- A wafer robot's column rises out of a drum that holds motors and greased rails. This part closes the gap round the column, so that dirt stays below the wafer.
- Column: 85 mm, polished steel, dry. It slides 438 mm at up to 250 mm/s and turns without end at up to 240 degrees a second.
- Seat, on the column's axis: a round recess of 101 mm, 5.2 mm high, between a ledge and a retainer. Both have 89 mm holes.
- A soft foam ring fills the recess: 101 mm outside, 90 mm inside when free, 5 mm high. It has to centre this part and let it follow the column's run-out.
- A fan keeps the drum slightly below room pressure.
- Air to ISO class 3, 20 to 25 °C; no grease on the column.
- Needed: 300 a year.

No grease is allowed on the column, so the ring must be able to rub dry. PTFE does that without marking polished steel. I turn it from tube.

- The bore is 85.2 mm at 20 °C. There the ring guides itself on the column with 0.1 mm all round and does not grip it, which keeps drag and wear low. PTFE changes its crystal form near 19 °C and grows by about 0.4% from 20 to 25 °C. That is 0.3 mm on this bore, so the gap widens to about 0.25 mm all round. A bore turned to 85.2 mm at 25 °C would shrink to 84.9 mm at 20 °C and grip the column. The ring must therefore lie at 20 °C for some hours before its bore is finished and measured, and the bore must not come out under 85.2 mm. The drum is below room pressure, so air moves inward through the gap that remains.
- The outside is 93 mm. It squeezes the foam from 5.5 to 4 mm of wall, which centres the ring. It also overlaps ledge and retainer by 2 mm, so the ring cannot follow the column out.
- At 5 mm high it has 0.2 mm of play in its seat, and can shift sideways with the column.
- Both ends of the bore have a 1 mm chamfer. The ring slips over the column's end either way up, and 3 mm of straight bore remain.

CAD program (FreeCAD, mm):

```python
"""Column seal."""

import FreeCAD as App
import Part
from FreeCAD import Vector

SEAL_D = 93
SEAL_T = 5
COLUMN_D = 85


def break_rims(part, rims, size):
    """Chamfers the round edges about an upright axis that are given as (diameter, height)."""
    rounds = [e for e in part.Edges if isinstance(e.Curve, Part.Circle)]
    edges = [
        e for e in rounds
        if any(abs(2 * e.Curve.Radius - d) < 0.15 and (e.Curve.Center - Vector(0, 0, z)).Length < 0.01 for d, z in rims)
    ]
    return part.makeChamfer(size, edges)


def ring(outer, inner, height):
    return Part.makeCylinder(outer / 2, height).cut(Part.makeCylinder(inner / 2, height))


seal = ring(SEAL_D, COLUMN_D + 0.2, SEAL_T)
seal = break_rims(seal, [(COLUMN_D + 0.2, 0), (COLUMN_D + 0.2, SEAL_T)], 1)

result = seal
Part.show(result)
```
